Please design the sheet that closes the underside of the oven's tunnel body. Wiring and cooling air pass through the space above it.

Datum: middle of the tunnel, at the underside of the walls' foot flanges, 30 mm above the counter.
- The foot flanges run outward from 269 mm each side of the middle. They have pilot holes for 3.5 mm tapping screws at x = −200, 0 and 200, 279 mm out.
- Aprons close the two ends. Their inner faces are at x = ±385.4 and their lower edges at height 0.
- Four feet at x = ±290, 284 mm out, have 19 mm collars below the flanges.
- The front flange has air slots from 380 mm out; leave them open.
- Fans draw air from this space through openings of about 3,600 mm² in the front wall, at x = 40 to 220. The air has to come in from below, with no gap that admits a finger.

It carries only itself. 600 a year.

Nothing loads this sheet, so it is the thinnest we stock, 0.61 mm grade 430 stainless, laser-cut with two bends.

The flat part is 572 mm wide and laps each foot flange by 17 mm, enough for the six screws at 279 mm. Their holes are 4.5 mm, which leaves the 3.5 mm screws some room. At the ends the sheet turns up 15 mm, just inside the aprons with 0.6 mm to spare. That stiffens the unscrewed ends and closes the gap under the aprons. The turned-up ends are 532 mm long, so they pass between the walls.

Notches 24 mm wide and 14 mm deep, rounded at the corners, clear the feet's collars, so the base lies flat on the flanges.

Air enters through nine slots of 120 × 5 mm, about 5,350 mm² in all. That is more than the openings it feeds, so the base does not throttle the fans. The slots sit at the rear left, which makes the air cross under the hot floor on its way to the front.

CAD program (OpenSCAD, mm):

```openscad
// Base. z = 0 is the sheet's underside; the brief's datum, under the foot flanges, is at z = SKIN. y runs to the rear.

$fn = 96;

SKIN = 0.61;
CLEAR = 4.5;
TUNNEL_L = 772;
TAB = 15;
FRAME_W = 520;
BOSS_L = 7.4;
BOSS_GAP = 1.6;
FOOT_X = 290;
FOOT_Y = 284;
BASE_VENT_AT = [-250, 160];
WALL_Y = FRAME_W / 2 + BOSS_L + BOSS_GAP;
SIDES = [-1, 1];
BASE_SCREWS = [for (x = [-200, 0, 200]) [x, WALL_Y + 10]];

half = TUNNEL_L / 2 - 2 * SKIN;

function arc(c, r, from, to, n = 24) =
    [for (i = [0:n]) let (a = from + (to - from) * i / n) c + r * [cos(a), sin(a)]];

module flange() {
    bend = [half - 2 * SKIN, 2 * SKIN];
    rotate([90, 0, 0])
        linear_extrude(2 * (WALL_Y - 3), center = true)
            polygon(concat(
                [[half - 3 * SKIN, 0]],
                arc(bend, 2 * SKIN, -90, 0),
                [[half, TAB], [half - SKIN, TAB]],
                arc(bend, SKIN, 0, -90),
                [[half - 3 * SKIN, SKIN]]
            ));
}

module screws() {
    for (p = BASE_SCREWS, s = SIDES)
        translate([p.x, s * p.y])
            circle(d = CLEAR);
}

// air inlet
module vent() {
    translate(BASE_VENT_AT)
        for (i = [-4:4])
            translate([14 * i, 0])
                hull()
                    for (s = SIDES)
                        translate([0, s * (120 - 5) / 2])
                            circle(d = 5);
}

// notches round the feet
module notches() {
    for (sx = SIDES, sy = SIDES)
        translate([sx * FOOT_X, sy * FOOT_Y])
            offset(r = 6)
                square(24 - 2 * 6, center = true);
}

module base() {
    linear_extrude(SKIN)
        difference() {
            square([2 * half - 4 * SKIN, 2 * (WALL_Y + 17)], center = true);
            screws();
            vent();
            notches();
        }
    flange();
    mirror([1, 0, 0])
        flange();
}

base();
```
